At the end of each arm of a spraying drone, one piece holds the motor and houses its speed controller. Measure from where the motor's upright axis crosses the arm's axis. The arm is a 40 mm carbon tube, ground to h9; it ends 50 mm short of that point and has a 4.2 mm hole in its top at 58 mm. The motor's base, its stator carrier, is 88 mm across. It seats on its whole rim 9 mm up, with a pilot 82.6 mm across that reaches 2 mm down inside the rim, and on four feet 3 mm up, at 33 mm radius on the diagonals, held by M4 screws from below. The controller, 46 mm across and 13 mm high, must shed heat. Its cables, two of 3.6 mm and one of 2.4 mm, come through the tube, and a 1.6 mm lead goes down through the floor to a lamp under the clamp. On two arms a spray pipe hangs underneath on four M3 screws at 16.5 mm radius. Thrust reaches 135 N and torque 5 N·m. Blades pass at 77 to 143 Hz, and the drive mustn't resonate there. Spray is constant; 12,000 a year.

It has to be stiff, conduct heat and combine a housing with a tube clamp. At 12,000 a year that means die-cast A380, painted against spray.

The housing is an 88 mm cup with 2.5 mm walls. A thick 48 mm pad in its floor takes the controller's heat and gives the M3 threads their depth. Their holes go right through its 6 mm, and left open they would let spray in under the controller. On the two arms without a spray pipe each is closed with an M3 x 5 set screw in sealant, and on the other two the pipe's screws go in with sealant as well. The lamp's 3 mm hole is likewise filled with silicone round its lead. Four 9 mm pillars support the motor's feet. Rim and pillars are milled after casting, so that they seat together.

The clamp is bored 40.1 mm and 45 mm deep. Slits on both sides, closed by four M4 screws, grip the carbon without crushing it at one spot, and a hoop runs round the barrel at each pair. The screws stand 27.5 mm to each side of the arm's axis, where even knurled heads, up to 7.22 mm across, clear the hoops by 0.98 mm. At 26.5 mm those would touch the hoops, and plain 7 mm heads would clear them by only 0.09 mm. A fifth M4 screw enters the tube's top hole, so the motor can't twist or slide off.

Paint doesn't protect the bore, which is machined bare, and wet carbon eats aluminium. So the tube's designer is asked for a coat of epoxy lacquer 0.03 mm thick on its last 45 mm, its cut end and the edge of its hole. The bore allows for it, with 0.04 to 0.10 mm of play left. The tube goes in with sealant, which also keeps spray from creeping from the slits into the housing.

Thrust bends the neck with 135 N x 46 mm = 6.2 N·m. That is little stress, but a thin floor would let the motor nod. Two 2.8 mm webs carry the neck's sides straight to the nearest pillars, to lift the frequency above 143 Hz; that is to be tested.

The model, in CadQuery:

```python
"""Motor mount."""

import math
import cadquery as cq

DRAFT = 0.6  # degrees, where no other draft is given
Z = cq.Vector(0, 0, 1)
MOTOR_S = 525  # the motor's axis, from the arm's root, as is TUBE_END
TUBE_D = 40
TUBE_END = 475
MOTOR_D, MOUNT_BOTTOM, MOUNT_TOP, MOUNT_WALL, MOUNT_PAD = 88, -17, 9, 2.5, -11
CLAMP_D, CLAMP_START, CLAMP_END, CLAMP_SCREWS_X, CLAMP_SCREW_Y, CLAMP_EAR, TWIST_X, TWIST_SEAT = 45.5, -95, -46, (-87, -77), 27.5, 7, -58, 25  # CLAMP_SCREW_Y keeps even knurled heads clear of the hoops
CLAMP_BORE, CLAMP_MOUTH, CLAMP_HOOP = TUBE_D + 0.1, 0.8, (6, 0.7)  # 0.10 to 0.16 of play on the ground tube, 0.04 to 0.10 once it is lacquered, until the screws close the slits
PILLAR_R = 33
PILLAR_TOP = 3
LAMP_HOLE_X = -33
MOUNT_WEB, MOUNT_WEB_ROOT, MOUNT_WEB_FALL, MOUNT_WEB_COVE = 2.8, (-40.5, 13), 0.25, 1  # from the clamp's neck to the two nearest pillars
STEM_SCREW_R = 16.5  # these holes go through the floor: set screws in sealant close them where no spray pipe hangs


def waisted(x0, x1, y0, y1, low, high, draft=1):
    """Drafted both ways from the parting line."""
    def half(height):
        middle = ((x0 + x1) / 2, (y0 + y1) / 2, 0)
        return cq.Workplane("XY", origin=middle).rect(x1 - x0, y1 - y0).extrude(height, taper=draft)

    return half(high).union(half(low))


def peg(d, start, length, draft=DRAFT):
    """A round boss or hole, d across at start, upward or (length < 0) downward."""
    x, y, z = start
    r, end = d / 2, d / 2 - abs(length) * math.tan(math.radians(draft))
    if length < 0:
        cone = cq.Solid.makeCone(end, r, -length, cq.Vector(x, y, z + length))
    else:
        cone = cq.Solid.makeCone(r, end, length, cq.Vector(x, y, z))
    return cq.Workplane(obj=cone)


PILLARS = [
    (PILLAR_R * math.cos(math.radians(45 + 90 * k)), PILLAR_R * math.sin(math.radians(45 + 90 * k)))
    for k in range(4)
]
TUBE_STOP = TUBE_END - MOTOR_S


def mount_room(grow=0.0):
    return peg(MOTOR_D - 2 * MOUNT_WALL + 2 * grow, (0, 0, MOUNT_TOP + 0.01), -(MOUNT_TOP - MOUNT_BOTTOM - MOUNT_WALL + grow), 1)


def mount_web():
    """Carries a side of the neck on to a pillar, and so the rotor's moment into the stator carrier. Its top passes under the carrier's pilot and the pillar's face."""
    root = cq.Vector(*MOUNT_WEB_ROOT, 0)
    pillar = cq.Vector(*PILLARS[1], 0)
    way = (pillar - root).normalized()
    back = root - way * 2
    low, high = MOUNT_BOTTOM + 1, MOUNT_TOP - 2
    spread = 2 * (high - low) * math.tan(math.radians(1.5))
    web = (
        cq.Workplane(cq.Plane((back + pillar) * 0.5 + Z * low, way, Z))
        .rect((pillar - back).Length + spread, MOUNT_WEB + spread)
        .extrude(high - low, taper=1.5)
    )
    above = (
        cq.Workplane(cq.Plane(pillar - way * 5 + Z * (PILLAR_TOP - 0.5), way.cross(Z), Z + way * MOUNT_WEB_FALL))
        .rect(100, 100)
        .extrude(30)
    )
    return web.cut(above).intersect(mount_room(1.2))


def make_motor_mount():
    mount = peg(MOTOR_D, (0, 0, 0), MOUNT_TOP, 1).union(peg(MOTOR_D, (0, 0, 0), MOUNT_BOTTOM, 1))

    barrel = cq.Workplane("YZ", origin=(CLAMP_START, 0, 0)).circle(CLAMP_D / 2).extrude(CLAMP_END - CLAMP_START)
    lean = 30 * 0.02
    behind = (
        cq.Workplane("XZ")
        .polyline([
            (CLAMP_START - 5, -30),
            (CLAMP_END - lean, -30),
            (CLAMP_END, 0),
            (CLAMP_END - lean, 30),
            (CLAMP_START - 5, 30),
        ])
        .close()
        .extrude(30, both=True)
    )
    mount = mount.union(barrel.intersect(behind))

    (wide, high), root = CLAMP_HOOP, CLAMP_D - 1  # a hoop runs round the clamp from each screw
    for x in CLAMP_SCREWS_X:
        hoop = (
            cq.Workplane("XY")
            .polyline([
                (x - wide / 2 - 0.7, root / 2),
                (x - wide / 2, CLAMP_D / 2 + high),
                (x + wide / 2, CLAMP_D / 2 + high),
                (x + wide / 2 + 0.7, root / 2),
            ])
            .close()
            .revolve(360, (0, 0, 0), (1, 0, 0))
        )
        mount = mount.union(hoop)

    ear = waisted(CLAMP_START + 1.5, CLAMP_SCREWS_X[1] + 6, 19, CLAMP_SCREW_Y + 5, -CLAMP_EAR, CLAMP_EAR - 2)
    mount = (
        mount
        .union(waisted(CLAMP_END - 2, -39, -14.5, 14.5, MOUNT_BOTTOM + 3, MOUNT_TOP - 1))
        .union(ear)
        .union(ear.mirror("XZ"))
        .union(peg(8, (TWIST_X, 0, TWIST_SEAT), -4, -1))
        .union(waisted(MOTOR_D / 2 - 2, MOTOR_D / 2 + 2, -3, 3, MOUNT_BOTTOM + 5, MOUNT_TOP - 1))
        .cut(mount_room())
    )

    # Pad that cools the controller, and the pillars under the stator carrier
    mount = mount.union(peg(48, (0, 0, MOUNT_PAD), -4, -3))
    for x, y in PILLARS:
        mount = mount.union(peg(9, (x, y, PILLAR_TOP), -(PILLAR_TOP - MOUNT_BOTTOM - 1), -1))
    web = mount_web()
    mount = mount.union(web).union(web.mirror("XZ"))

    # The webs' upright corners, at the housing's wall and at the pillars
    def in_corner(edge):
        at = edge.Center()
        return edge.BoundingBox().zlen > 10 and at.x < -25 and math.hypot(at.x, at.y) < 42

    mount = mount.edges().filter(in_corner).fillet(MOUNT_WEB_COVE)

    for x, y in PILLARS:
        mount = mount.cut(peg(4.9, (x, y, PILLAR_TOP), -21))
    mount = mount.cut(peg(3, (LAMP_HOLE_X, 0, MOUNT_BOTTOM), 3, -1))

    bore = (
        cq.Workplane("XY")
        .polyline([
            (CLAMP_START, 0),
            (CLAMP_START, CLAMP_BORE / 2 + CLAMP_MOUTH),
            (CLAMP_START + CLAMP_MOUTH, CLAMP_BORE / 2),
            (TUBE_STOP, CLAMP_BORE / 2),
            (TUBE_STOP, 0),
        ])
        .close()
        .revolve(360, (0, 0, 0), (1, 0, 0))
    )
    # The clamp's slits and the cable way into the housing
    slit_length = CLAMP_SCREWS_X[1] + 14 - (CLAMP_START - 1)
    spread = 2 * slit_length * math.tan(math.radians(DRAFT))
    slit = (
        cq.Workplane("YZ", origin=(CLAMP_START - 1, (15 + 36) / 2, 0))
        .rect(36 - 15 + spread, 1.6 + spread)
        .extrude(slit_length, taper=DRAFT)
    )
    cable_way = (
        cq.Workplane("YZ", origin=(TUBE_STOP - 2, 0, -2.5))
        .rect(22, 15)
        .extrude(-37 - (TUBE_STOP - 2), taper=DRAFT)
    )
    mount = mount.cut(bore).cut(slit).cut(slit.mirror("XZ")).cut(cable_way)

    stem_screws = (
        cq.Workplane("XY", origin=(0, 0, MOUNT_BOTTOM))
        .polarArray(STEM_SCREW_R, 45, 360, 4)
        .circle(1.5)
        .extrude(7)
    )
    twist_screw = cq.Workplane("XY", origin=(TWIST_X, 0, 15)).circle(2).extrude(12)
    mount = mount.cut(stem_screws).cut(twist_screw)
    clamp_screws = [(x, k * CLAMP_SCREW_Y) for x in CLAMP_SCREWS_X for k in (1, -1)]
    for d, depth in ((4.5, 8), (4, -8)):
        mount = mount.cut(cq.Workplane("XY").pushPoints(clamp_screws).circle(d / 2).extrude(depth))
    return mount


result = make_motor_mount()
```
